This housing holds a router spindle's front bearings in line with its motor. Heights run up from its lower face.

- Bearings: two of 55 mm outside with a spacer, filling 3 to 39 mm. They need an upper stop, clear inside 40 mm.
- Cover below: spigot 54.96 x 2.5 mm; four M3 screws at radius 31, from 45°.
- Jacket above, from 43 mm: bore 60.00; six M4 threads at radius 33.5, from 30°. End turns begin at 48.7 mm.
- Barrel around it: bore 76.00 mm, with a 78 mm counterbore whose step must come to rest at 7 mm.
- Seal air: passes from jacket to cover at radius 34, 240°.

The bearings press sideways with 370 N. Tool release pulls the cover down with up to 3.2 kN. Expect a 30 K rise. The bearing seat must be true to the jacket's bore within 0.01 mm. Make 1,500 a year.

The seat has to stay tight and true when warm. Steel grows like the bearing rings; an aluminium seat would open by 55 × 0.000011 × 30 = 0.018 mm. So this is 42CrMo4, turned, drilled and ground.

**Alignment.** The 55 mm seat and the spigot are ground in one holding, so they share an axis. The spigot enters the jacket by 4 mm and ends 1.7 mm short of the end turns. A relief 0.3 mm deep lets the wheel reach the seat's corner.

A spigot made to a fixed 59.98 mm is too loose for the 0.01 mm asked. With the bore to JS6 and the spigot to js5, their play reaches 0.02 + 0.0095 + 0.0065 = 0.036 mm, so the seat can sit 0.018 mm off the bore's axis, 0.008 mm too far. So each spigot is ground 0.004 to 0.010 mm under the measured bore of its own jacket, and the two stay a pair; the model has 59.993 mm, for a bore of 60.00. The play puts the seat at most 0.005 mm off when the screws clamp it, and leaves as much for grinding errors.

Warm, the aluminium jacket's bore can open by another 60 × 0.000011 × 30 = 0.020 mm, so the screws' grip must hold the housing where it was set. Tightened to 2 N·m, they clamp with about 2,500 N each. Even at release that leaves (6 × 2,500 − 3,200) × 0.15 = 1,770 N of friction against the bearings' 370 N.

**Stops.** At 39 mm the bore narrows to 47, which leaves a 4 mm shoulder for the outer ring. Outside, a 77.9 mm flange, 7 mm high, stops the barrel.

**Screws.** Six M4 run up into the jacket from counterbores 7 mm deep, clear of the cover. Release adds at most 3,200 / 6 = 533 N to the 2,500 N that each clamps with, so each carries up to 3,033 / 8.78 = 345 MPa; a class 8.8 screw yields at 640 MPa. Their counterbores leave 2.25 mm to the bearing seat.

A 3 mm hole passes the seal air.

The model, in FreeCAD:

```python
"""Front housing. Its spigot centres it in the jacket, and its flange stops the barrel."""

from math import cos, radians, sin
import FreeCAD as App
import Part
from FreeCAD import Vector

BARREL_D = 80
FRONT_T = 8
EDGE = 0.5
NECK = 2
SLIP = 0.02
SPIGOT_PLAY = 0.007  # grind the spigot 0.004 to 0.010 under the measured bore of its own jacket
FRONT_OD = 55
FRONT_W = 13
SPACER_L = 10
OUTER_SPACER_BORE = 47
COVER_SHIM_T = 0.5
JACKET_D = 76
STOP_D = 78
STOP_L = 7
FRONT_SPIGOT = 2.5
HOUSING_L = 43
HOUSING_SPIGOT = 4
STATOR_D = 60
UNDERCUT = 0.3
AIR_ANGLE = 240
NOSE_LINE_D = 3
NOSE_LINE_R = 34
SCREWS = {3: (0.5, 3.4, 6), 4: (0.7, 4.5, 7.5), 5: (0.8, 5.5, 9.5), 6: (1, 6.6, 11)}
HOUSING_SINK = 7
FRONT_TAP = 7
Z_FRONT = 10
Z_HOUSING = Z_FRONT + FRONT_T
Z_BEARING = Z_HOUSING + FRONT_SPIGOT + COVER_SHIM_T
Z_SHOULDER = Z_BEARING + 2 * FRONT_W + SPACER_L


def polar(r, *angles):
    return [(r * cos(radians(a)), r * sin(radians(a))) for a in angles]


def circle_of(r, count, start):
    return polar(r, *[start + 360 * i / count for i in range(count)])


FRONT_SCREWS = circle_of(31, 4, 45)
HOUSING_SCREWS = circle_of(33.5, 6, 30)
NOSE_LINE = polar(NOSE_LINE_R, AIR_ANGLE)


def revolved(*corners):
    """Revolves a half section of (diameter, z) corners about Z; a third number chamfers its corner."""
    points = [Vector(c[0] / 2, 0, c[1]) for c in corners]
    outline = []
    for i, corner in enumerate(corners):
        p = points[i]
        if len(corner) == 3:
            for neighbour in (points[i - 1], points[(i + 1) % len(points)]):
                outline.append(p + (neighbour - p).normalize() * corner[2])
        else:
            outline.append(p)
    half = Part.Face(Part.makePolygon(outline + [outline[0]]))
    return half.revolve(Vector(0, 0, 0), Vector(0, 0, 1), 360)


def groove(inner, outer, z, width):
    return revolved((inner, z - width / 2), (outer, z - width / 2), (outer, z + width / 2), (inner, z + width / 2))


def holes(places, d, z, depth):
    """Holes from the face at z; a negative depth goes down."""
    return [Part.makeCylinder(d / 2, abs(depth), Vector(x, y, min(z, z + depth))) for x, y in places]


def tapped(places, size, z, depth):
    """Blind threads, drilled three pitches deeper."""
    pitch = SCREWS[size][0]
    return (holes(places, size, z, depth)
            + holes(places, size - pitch, z, depth + 3 * pitch * (1 if depth > 0 else -1)))


def counterbored(places, size, z, depth, sink):
    return (holes(places, SCREWS[size][1], z, depth)
            + holes(places, SCREWS[size][2], z, sink if depth > 0 else -sink))


d, flange, spigot = JACKET_D - SLIP, STOP_D - 0.1, STATOR_D - SPIGOT_PLAY
lip, top = Z_SHOULDER - Z_HOUSING, HOUSING_L + HOUSING_SPIGOT
part = revolved((FRONT_OD, 0, EDGE), (flange, 0, 0.3), (flange, STOP_L), (d, STOP_L), (d, HOUSING_L, EDGE), (spigot, HOUSING_L), (spigot, top, EDGE),
                (OUTER_SPACER_BORE, top, EDGE), (OUTER_SPACER_BORE, lip), (FRONT_OD, lip))
part = part.cut(groove(d - 2 * UNDERCUT, BARREL_D, STOP_L + NECK / 2, NECK))
part = part.cut(groove(FRONT_OD - 1, FRONT_OD + 2 * UNDERCUT, lip - NECK / 2, NECK))
part = part.cut(counterbored(HOUSING_SCREWS, 4, 0, HOUSING_L, HOUSING_SINK))
part = part.cut(tapped(FRONT_SCREWS, 3, 0, FRONT_TAP))
part = part.cut(holes(NOSE_LINE, NOSE_LINE_D, 0, HOUSING_L))

result = part.removeSplitter()
Part.show(result)
```
